Between a robot's shoulder and its elbow stands one arm, to one side of the centre plane. Heights count from the shoulder axis, depths from that plane.

- Shoulder reducer: 240 mm pilot, end face at depth 135, twelve M16 threads at 96 mm radius; peak 7,800 N m.
- Elbow reducer, 900 mm up: 168 mm pilot, end face at depth 152, twelve M12 threads at 57 mm radius; peak 4,000 N m.
- Shoulder stops: two buffers at 182 to 232 mm radius, depth 117 to 167, their faces 142.5° forward and 82.5° back of the arm's line. Travel is 133° and 73°; force 51 kN.
- The elbow's stops swing at up to 217 mm radius, out to depth 173. They end on the faces of two buffers carried by the arm, centred at depth 157: 37 mm forward at height 711, and 114 mm back at height 760.
- A 28 mm cable bundle runs along the arm.
- 400 a year.

Held at one side only, the arm is bent and twisted at once, so I make it a closed box: an eight-sided beam with 10 mm walls, sand cast in ductile iron. Iron's stiffness matters more here than its weight, which lies close to the shoulder.

The beam bows outward, its inner face up to 198 mm from the centre plane, so the elbow's stops swing past inside it. At each end a machined pilot centres the reducer. The screws go through webs 25 mm thick at the shoulder and 17 mm at the elbow, driven from outside.

A lug at 189 to 227 mm radius, 19° wide, meets the shoulder buffers at the asked travel. Two blocks, 34 mm thick, back the elbow's buffers.

The block behind the forward buffer runs up into the thick wall under the elbow hub, and the wall's lower edge rises from height 736 at the back to 740 at the front, so the buffer clears it by 3.2 mm. With a level edge at 736 and a block no longer than its buffer, a slot 2.5 to 6.6 mm wide and nearly 30 mm deep would lie between them, which moulding sand won't hold; and the buffer would clear the wall by only 0.2 mm, less than a casting's tolerance.

The core opens into both hubs, which supports it and lets the sand out. Two 44 mm ports in the rear face take the cables through the hollow, and a post beside each holds a clamp.

The part in build123d (millimetres):

```python
"""Lower arm."""

import functools
import math
from typing import NamedTuple
from build123d import *

ARM = 900
OUT, IN = Rot(90, 0, 0), Rot(-90, 0, 0)  # z toward the lower arm's side, and away from it
BACK = Rot(0, 90, 0)
J3_AXIS = Pos(0, 0, ARM) * OUT  # in the lower arm


def polar(r, angle):
    return r * math.cos(math.radians(angle)), r * math.sin(math.radians(angle))


def circle(r, count, first=0.0, centre=(0, 0)):
    return [(centre[0] + x, centre[1] + y) for x, y in (polar(r, first + 360 * k / count) for k in range(count))]


def groups(r, step, count=4, first=90):
    """Three groups of screws, which pass between a reducer's three cranks."""
    return [polar(r, first + 120 * n + (k - (count - 1) / 2) * step) for n in range(3) for k in range(count)]


class Holes(NamedTuple):
    """Holes along z of 'at', from 'start' to 'end'. A tapped one is drilled three pitches deeper."""
    name: str
    at: Location
    spots: list
    start: float
    end: float
    d: float
    kind: str = "drill"  # drill, tap or ream
    head: tuple = ()  # counterbore: diameter, depth
    sink: float = 0  # countersink diameter
    fine: float = 0  # pitch, if not coarse
    broken: tuple = ()  # where along z its mouths lie open to the hand, and have their edge broken
    rim: float = 0  # chamfer round the counterbore

    @property
    def pitch(self):
        return self.fine or PITCH[self.d]

    @property
    def way(self):
        return math.copysign(1, self.end - self.start)

    @property
    def open_mouths(self):
        """Each as its z, and the way into the hole from there."""
        return [(z, self.way if abs(z - self.start) < abs(z - self.end) else -self.way) for z in self.broken]


class Seat(NamedTuple):
    """A machined stepped bore along z of 'at': it opens at 'start', and each step is (radius, floor)."""
    name: str
    at: Location
    start: float
    steps: list
    sealed: tuple = ()  # the steps that an O-ring or a lip seal enters


class Reducer(NamedTuple):
    """Two-stage cycloidal unit along its joint's axis; spans are (from, to)."""
    hub: float  # carrier radius
    carrier: tuple
    bore: list  # the carrier's inside
    body: float  # case radius, which is its pilot
    case: tuple
    rim: float
    flange: tuple
    seal: float  # middle of the O-ring groove
    ratio: float


PITCH = {3: 0.5, 4: 0.7, 5: 0.8, 6: 1, 8: 1.25, 10: 1.5, 12: 1.75, 16: 2}
CLEAR = {3: 3.4, 4: 4.5, 5: 5.5, 6: 6.6, 8: 9, 10: 11, 12: 13.5, 16: 17.5}
LEAD_IN = 0.5
DRAFT = 1.2
BREAK = 0.5  # chamfer on the cut edges of the large castings that a hand meets; the small pieces are tumbled
PLUG_D = 8
PLUG_PITCH = 1
DOWEL_D, DOWEL_LENGTH, SCRIBE = 8, 20, (1, 4.5)  # SCRIBE: width of a zero line, and its length on a rim


def dowel(at, spot, z, way):
    return Holes("dowel", at, [spot], z, z + way * (DOWEL_LENGTH / 2 + 0.5), DOWEL_D, "ream")


def ports(name, at, spots, start, end, head=()):
    return Holes(name, at, spots, start, end, PLUG_D, "tap", head, fine=PLUG_PITCH)


J2_RV = Reducer(120, (26, 135), [(29, 26), (29, 84), (15.5, 84), (15.5, 121), (22, 121), (22, 135)], 142, (52, 116), 162.5, (75, 97), 64, 121)
J3_RV = Reducer(84, (58, 152), [(23, 58), (23, 102), (12.5, 102), (12.5, 140), (18, 140), (18, 152)], 98, (77, 142), 119, (112, 130), 100, 138)
RING_LEAD = (1.6 * math.tan(math.radians(30)), 1.6)  # lead-in of a bore that an O-ring or a lip seal enters: width and depth; this arm has none
J2_CARRIER_BOLTS = groups(96, 18)
J3_CARRIER_BOLTS = groups(57, 22)
DOWEL_AT = {"J1": (0, 110), "J2": (0, 110), "J3": (0, 74), "J4": (48, 0), "J5": (46, 0), "J6": polar(34, 30), "wrist": (0, 46)}  # one clocks each carrier, and one the wrist
BUFFER = (50, 32, 20)
CLAMP_R = 14
CLAMP_T = 2
CLAMP_TAB = 16
J2_MARK_X = -20
ARM_ROWS = [(20, 142, 100, 158, 176, 305, 365), (85, 121, 89, 162, 181, 305, 365), (160, 103, 76, 173, 195, 303, 363), (290, 87, 59, 190, 211, 301, 360), (430, 78, 50, 198, 218, 290, 350),
            (560, 76, 48, 195, 215, 279, 335), (690, 80, 49, 185, 203, 261, 314), (790, 92, 55, 168, 185, 240, 292), (880, 108, 64, 152, 163, 216, 268)]
ARM_EDGE, ARM_WALL, HUB_BLEND, SLANT_EDGE = 14, 10, 8, 4
HUB2_R, HUB2_FLANGE, HUB2_POCKET, HUB2_LEDGE, HUB2_WEB = 145, (176, 119, 127), 135, 208, 160
HUB3_R, HUB3_FLANGE, HUB3_FACE, HUB3_WEB, HUB3_ROOM = 112, (119, 146, 154), 176, 169, 68
SLANT2, SLANT3 = (220, -92, 0.52), (HUB3_FACE + 2, 935, -0.62)  # where each slant begins, and its slope
SCOOP = (100, 47, 752, 172)  # the scoop under the elbow hub: radius, half width and height of its end, floor
SCOOP_CORED = 792  # the beam's hollow runs up both cheeks of the scoop as far as this
ARM_PADS = [(210, 84, 30, 368), (688, 84, 30, 332)]  # height, length, width, face
J2_LUG, J3_BLOCK, J3_POINTER = (9.5, 189, 227, 120), (66, (740, 736), 148), (158, 14, 150, 172)  # the lug's sides lie on radii: its half angle, from, to, face; J3_BLOCK, the wall under the elbow hub, has its lower edge higher in front, clear of the buffer
ZERO_PIN = (-146, 0)  # at J3 = 0 a pin of 8 passes through the pointer into the elbow's cheek
J3_STOP, J3_STOP_R, J3_STOP_WIDTH, J3_STOP_Z = 132, (163, 197), 30, 173  # the elbow's lug, which strikes with the forearm up
J3_BRACKET = (-208, -176, 14, 44, J3_STOP_Z)  # and its bracket, which strikes with the forearm down
J3_STOPS, J3_STOP_FACE, J3_STOP_T = (83, -178), 139, 34  # the forearm is stopped 3 degrees beyond its range, on two buffers inside the arm
J3_STOP_ENDS = (40, BUFFER[0] / 2)  # how far each buffer's block reaches from its screw: the forward one runs up into the wall under the elbow hub, and leaves no slot
J3_BUFFER_Z = J3_STOP_FACE + 2 + BUFFER[1] / 2
J3_BUFFER_SEATS = [J3_AXIS * Rot(0, 0, J3_STOPS[0]) * Pos(sum(J3_BRACKET[:2]) / 2, J3_BRACKET[2] - BUFFER[2], J3_BUFFER_Z) * IN,
                   J3_AXIS * Rot(0, 0, J3_STOP + J3_STOPS[1]) * Pos(sum(J3_STOP_R) / 2, -J3_STOP_WIDTH / 2 - BUFFER[2], J3_BUFFER_Z) * IN]
ARM_PORTS, PORT_R, PORT_BOSS = [(320, 253, 88), (600, 243, 80)], 22, 29  # cable ports in the rear face: height, place across, face
POST, POST_CLAMP, POST_EARTH = (21, 55, 56, 16), 44, (14, 46)  # a post beside each port carries its clamp: from and to beside the port, length, thickness
POSTS = [OUT * Pos(face, z, y - CLAMP_R - CLAMP_T - 0.2) for z, y, face in ARM_PORTS]  # on their machined faces; the lower post stands under its port, and the upper one over it
POST_SIDES, POST_ROOT, POST_EDGE, POST_BREAK = (-1, 1), -20, 2, 12  # its edges are broken from POST_BREAK outward
WINDOWS = ((54, 226, 306), (36, 186, 274))  # the beam is open into the shoulder's pocket and into the scoop: half width, from, to
COVER2_BOLTS = circle(123, 3, 30)
COVER3_R = 80
COVER3_BOLTS = circle(73.5, 4, 45)
ARM_SEATS = [
    Seat("J2 carrier pilot", OUT, HUB2_FLANGE[1], [(J2_RV.hub, J2_RV.carrier[1])]),
    Seat("J2 screw seat", OUT, HUB2_LEDGE, [(116, HUB2_WEB)]),
    Seat("J3 carrier pilot", J3_AXIS, HUB3_FLANGE[1], [(J3_RV.hub, J3_RV.carrier[1])]),
    Seat("J3 screw seat", J3_AXIS, HUB3_FACE, [(COVER3_R + 0.2, HUB3_FACE - 1), (HUB3_ROOM, HUB3_WEB)]),
]
WEB_RELIEF = (72, 42)  # cast hollows in the middle of both webs


def post_draft(x):
    return (x - POST_ROOT) * math.tan(math.radians(DRAFT))


def post_back(x):
    return post_draft(x) - POST[3] - 1


ARM_HOLES = [
    Holes("J2 carrier", OUT, J2_CARRIER_BOLTS, J2_RV.carrier[1], HUB2_WEB + 1, CLEAR[16]),
    Holes("J3 carrier", J3_AXIS, J3_CARRIER_BOLTS, J3_RV.carrier[1], HUB3_WEB + 1, CLEAR[12]),
    dowel(OUT, DOWEL_AT["J2"], J2_RV.carrier[1], 1),
    dowel(J3_AXIS, DOWEL_AT["J3"], J3_RV.carrier[1], 1),
    ports("J2 grease", OUT, [(50, 0), (-50, 0)], HUB2_WEB - 3, J2_RV.carrier[1] + 2),
    ports("J3 grease", J3_AXIS, [(26, 0), (-26, 0)], HUB3_WEB - 3, J3_RV.carrier[1] + 2),
    Holes("shoulder cover", OUT, COVER2_BOLTS, HUB2_LEDGE, HUB2_LEDGE - 12, 5, "tap"),
    Holes("elbow cover", J3_AXIS, COVER3_BOLTS, HUB3_FACE - 1, HUB3_FACE - 12, 4, "tap"),
    *[Holes("dress pack", OUT, [(27, z), (-27, z)], face, face - 9, 6, "tap", broken=(face,)) for z, _, _, face in ARM_PADS],
    Holes("zero pin", J3_AXIS, [ZERO_PIN], J3_POINTER[3], J3_POINTER[2] - 1, 8, "ream", broken=J3_POINTER[2:]),
    *[Holes("buffer", seat, [(0, 0)], 0, -16, 8, "tap") for seat in J3_BUFFER_SEATS],
    *[Holes("cable clamp", post, [(POST_CLAMP, side * (CLAMP_R + CLAMP_TAB))], 0, -POST[3] - 2, 8, "tap", broken=(post_back(POST_CLAMP),)) for post, side in zip(POSTS, POST_SIDES)],
    Holes("bonding", POSTS[0], [(POST_EARTH[0], -POST_EARTH[1])], 0, -POST[3] - 2, 6, "tap", broken=(post_back(POST_EARTH[0]),)),
]
J2_LINE = ((J2_MARK_X, J2_LUG[1] - 1), (J2_MARK_X, J2_LUG[1] + 24), J2_LUG[3], J2_LUG[3] + 1.5)  # on the arm's lug, facing the turret's mark at J2 = 0


def outline(points):
    """A sketch through (u, v) points; a third number rounds that corner."""
    turn = sum(a[0] * b[1] - b[0] * a[1] for a, b in zip(points, points[1:] + points[:1]))
    with BuildSketch() as sketch:
        Polygon(*[p[:2] for p in points[::1 if turn > 0 else -1]], align=None)
        for p in points:
            if len(p) > 2:
                fillet(sketch.vertices().sort_by_distance((p[0], p[1], 0))[0], p[2])
    return sketch.sketch


def disc(r, centre=(0, 0)):
    with BuildSketch() as sketch, Locations(centre):
        Circle(r)
    return sketch.sketch


def block(x0, x1, y0, y1, r=0):
    return outline([(x, y, r) if r else (x, y) for x, y in ((x0, y0), (x1, y0), (x1, y1), (x0, y1))])


def oblong(length, width, centre=(0, 0), angle=0):
    with BuildSketch() as sketch, Locations(centre):
        SlotOverall(length, width, rotation=angle)
    return sketch.sketch


def prism(sketch, z0, z1, edge=0, draft=0, root=0):
    """The sketch drawn out from z0 to z1, narrowing by 'draft'; 'edge' rounds the rim at z1, and 'root' that at z0."""
    with BuildPart() as part:
        extrude(sketch, abs(z1 - z0), dir=(0, 0, 1), taper=draft)
        for r, rim in ((edge, -1), (root, 0)):
            if r:
                fillet(part.edges().group_by(Axis.Z)[rim], r)
        if z1 < z0:
            mirror(about=Plane.XY, mode=Mode.REPLACE)
    return part.part.moved(Pos(0, 0, z0))


def blended(shape, other, r, where=lambda edge: True):
    """Two shapes as one, with a fillet where they meet."""
    with BuildPart() as part:
        add([shape, other])
        fillet([edge for edge in new_edges(shape, other, combined=part.part) if where(edge)], r)
    return part.part


def turned(profile):
    """A (radius, z) profile revolved about z."""
    with BuildPart() as part:
        revolve(Plane.XZ * outline(profile), Axis.Z)
    return part.part


def rod(r, z0, z1, bore=0):
    return turned([(bore, z0), (r, z0), (r, z1), (bore, z1)])


def cut(*shapes):
    add(list(shapes), mode=Mode.SUBTRACT)


def hole_shape(h):
    r, depth = h.d / 2, abs(h.end - h.start)
    points = [(0, 0), (r, 0)]
    if h.head:
        points = [(0, 0), *[(h.head[0] / 2 + h.rim, 0)] * bool(h.rim), (h.head[0] / 2, h.rim), (h.head[0] / 2, h.head[1]), (r, h.head[1])]
    if h.sink:
        points = [(0, 0), (h.sink / 2, 0), (r, h.sink / 2 - r)]
    points.append((r, depth))
    if h.kind != "drill":
        r, depth_more = ((h.d - h.pitch) / 2, 3 * h.pitch) if h.kind == "tap" else (r - 0.1, 1)
        points += [(r, depth), (r, depth := depth + depth_more)]
    points.append((0, depth + r / math.tan(math.radians(59))))
    return turned([(u, h.start + h.way * v) for u, v in points])


def countersink(r, z, way):
    """It breaks the edge of a mouth at z, from which the hole goes along 'way'."""
    return turned([(0, z - way * BREAK), (r + 2 * BREAK, z - way * BREAK), (r - BREAK, z + way * 2 * BREAK), (0, z + way * 2 * BREAK)])


def drill(holes):
    for h in holes:
        for shape in (hole_shape(h), *[countersink(h.d / 2, *mouth) for mouth in h.open_mouths]):
            cut(*[h.at * Pos(*spot) * shape for spot in h.spots])


def edge_break(sketch, z, way):
    """What a chamfer takes from the rim of a face at z, which looks along 'way'."""
    with BuildSketch() as beside:
        offset(sketch, 2 * BREAK)
    with BuildSketch() as clear:
        offset(sketch, 3 * BREAK)
    with BuildPart() as ring:
        add(prism(clear.sketch, z - way * 3 * BREAK, z))
        cut(prism(beside.sketch, z - way * 3 * BREAK, z, draft=45))
    return ring.part


def seat_shape(seat):
    way, points, top = math.copysign(1, seat.steps[0][1] - seat.start), [(0, seat.start)], seat.start
    for k, (r, floor) in enumerate(seat.steps):
        wide, deep = RING_LEAD if k in seat.sealed else (0, 0) if k else (LEAD_IN, LEAD_IN)
        points += [(r + wide, top)] * bool(wide) + [(r, top + way * deep), (r, floor)]
        top = floor
    return seat.at * turned([*points, (0, top)])


def bore(seats):
    for seat in seats:
        cut(seat_shape(seat))


def scribe(a, b, z0, z1):
    """An engraved line from a to b."""
    middle, angle = (Vector(a) + Vector(b)) / 2, math.degrees(math.atan2(b[1] - a[1], b[0] - a[0]))
    return prism(oblong(math.dist(a, b) + SCRIBE[0], SCRIBE[0], middle, angle), z0, z1)


def arm_loft(wall):
    """The eight-sided beam, or the room inside it. Its inner and outer faces fall away from the middle, where the mould parts."""
    sections, slope = [], math.tan(math.radians(1))
    for z, half, flat, inner, inner_edge, outer_edge, outer in ARM_ROWS:
        r = ARM_EDGE - wall / 2
        side = [(half - 24 - 0.4 * wall, -inner - wall, r), (half - wall, -inner_edge - 0.4 * wall, r), (half - wall, -outer_edge + 0.3 * wall, r), (flat - 0.6 * wall, -outer + wall, r)]
        ridges = [(0, side[0][1] + slope * side[0][0]), (0, side[-1][1] - slope * side[-1][0])]
        sections.append(Pos(0, 0, z) * outline([ridges[0], *side, ridges[1], *[(-x, y, r) for x, y, r in side[::-1]]]))
    with BuildPart() as beam:
        loft(sections)
    return beam.part


def slant(begin, z, slope, wall=0):
    """All that lies outside a hub's slanted face."""
    way = math.copysign(1, slope)
    face = [(wall - begin, z - way * 150), (wall - begin, z, 60), (wall - begin - abs(slope) * 420, z + way * 420), (-520, z + way * 420), (-520, z - way * 150)]
    return [Rot(0, 0, side) * Plane.YZ.location * prism(outline(face), -200, 200) for side in (1, -1)]


def slanted(shape, begin, z, slope):
    """The shape cut to a hub's slanted face, whose rim is rounded."""
    with BuildPart() as part:
        add(shape)
        cut(*slant(begin, z, slope))
        faces = [face for face in part.faces().filter_by(GeomType.PLANE) if face.normal_at().Y < -0.5 and face.normal_at().Z * slope < -0.1]
        fillet([edge for face in faces for edge in face.edges().filter_by(GeomType.LINE, reverse=True)], SLANT_EDGE)
    return part.part


def arm_hub(r, flange, end):
    rim, z0, z1 = flange
    return turned([(0, z0), (rim, z0, 2), (rim, z1, 2), (r, z1 + 0.1 * (rim - r), min(16, rim - r - 3)), (r, end), (0, end)])


def scoop(grow):
    r, half, end, _ = SCOOP
    x, y = polar(r + grow, -22)
    with BuildSketch() as sketch:
        Circle(r + grow)
        add(outline([(-x, y), (-half - grow + 4, end - ARM - grow, 24 + grow), (half + grow - 4, end - ARM - grow, 24 + grow), (x, y)]))
    return sketch.sketch


@functools.cache
def arm_room():
    with BuildPart() as room:
        add(arm_loft(ARM_WALL))
        cut(*slant(*SLANT2, 1.2 * ARM_WALL), *slant(*SLANT3, 1.2 * ARM_WALL))
        cut(OUT * prism(disc(HUB2_R + 3), 100, 400), prism(block(-200, 200, -400, 0), 0, 128))
        cut(prism(block(-200, 200, -400, 0), SCOOP_CORED, ARM))
        cut(J3_AXIS * prism(scoop(1.2 * ARM_WALL), 100, 400))
        for (half, near, far), (z0, z1) in zip(WINDOWS, ((HUB2_POCKET - 20, HUB2_R + 20), (SCOOP[2] - 25, SCOOP[2] + 20))):
            add(prism(block(-half, half, -far, -near, 20), z0, z1))
        add([Pos(0, -y, z) * BACK * rod(PORT_R, 0, face + 1) for z, y, face in ARM_PORTS])
    return room.part


@functools.cache
def arm_skin():
    with BuildPart() as skin:
        add(slanted(slanted(blended(arm_loft(0), OUT * arm_hub(HUB2_R, HUB2_FLANGE, 400), HUB_BLEND), *SLANT2), *SLANT3))
        add(slanted(J3_AXIS * arm_hub(HUB3_R, HUB3_FLANGE, 300), *SLANT3))
        half, near, far, face = J2_LUG
        add(OUT * prism(outline([(*polar(r, 90 + side * half), 4) for r, side in ((near, -1), (far, -1), (far, 1), (near, 1))]), 200, face, 3))
        half, (front, rear), face = J3_BLOCK
        add(OUT * prism(outline([(-half, front, 20), (half, rear, 20), (half + 20, ARM - 60, 8), (-half - 20, ARM - 60, 8)]), 200, face, 4))
        add([seat * prism(block(-BUFFER[0] / 2, end, J3_BUFFER_Z - 215, J3_BUFFER_Z - J3_STOP_FACE, 4), -J3_STOP_T, 0) for seat, end in zip(J3_BUFFER_SEATS, J3_STOP_ENDS)])
        r, half, z0, z1 = J3_POINTER
        add(J3_AXIS * prism(outline([(-100, -26), (-100, 26), (-r, half, 4), (-r, -half, 4)]), z0, z1))
        for z, length, width, face in ARM_PADS:
            add(OUT * prism(block(-length / 2, length / 2, z - width / 2, z + width / 2, 11), face - 30, face, 3))
        add([Pos(0, -y, z) * BACK * prism(disc(PORT_BOSS), face - 16, face, draft=3) for z, y, face in ARM_PORTS])
        near, far, length, thickness = POST
        add([post * BACK * prism(block(-4, thickness + 1, side * near, side * far, 3), POST_ROOT, length, POST_EDGE, DRAFT) for post, side in zip(POSTS, POST_SIDES)])
        cut(OUT * turned([(0, HUB2_LEDGE), (HUB2_POCKET - 1, HUB2_LEDGE, 2), (HUB2_POCKET + 2, 400), (0, 400)]))
        cut(J3_AXIS * prism(scoop(0), 400, HUB3_FACE))
        with BuildSketch() as lower_floor:
            add(scoop(-2))
            Circle(HUB3_R, mode=Mode.SUBTRACT)
        cut(J3_AXIS * prism(lower_floor.sketch, HUB3_FACE + 1, SCOOP[3]))
        for at, r, z0, z1 in ((OUT, WEB_RELIEF[0], J2_RV.carrier[1], HUB2_WEB), (J3_AXIS, WEB_RELIEF[1], J3_RV.carrier[1], HUB3_WEB)):
            cut(at * rod(r, 100, z0 + 3), at * rod(r, z1 - 3, 300))
    return skin.part


@functools.cache
def arm_casting():
    with BuildPart() as casting:
        add(arm_skin())
        cut(arm_room())
    return casting.part


def post_face(side):
    near, far, length, _ = POST
    return outline([(0, side * (near + post_draft(0))), (length, side * (near + post_draft(length)), POST_EDGE), (length, side * (far - post_draft(length)), POST_EDGE), (0, side * (far - post_draft(0)))])


with BuildPart() as arm:
    add(arm_casting())
    cut(OUT * scribe(*J2_LINE), *[post * prism(block(4, 70, -60, 60), 0, 5) for post in POSTS])
    cut(*[post * (edge_break(post_face(side), 0, 1) & prism(block(POST_BREAK, 70, -60, 60), -5, 5)) for post, side in zip(POSTS, POST_SIDES)])
    bore(ARM_SEATS)
    drill(ARM_HOLES)

result = arm.part
```
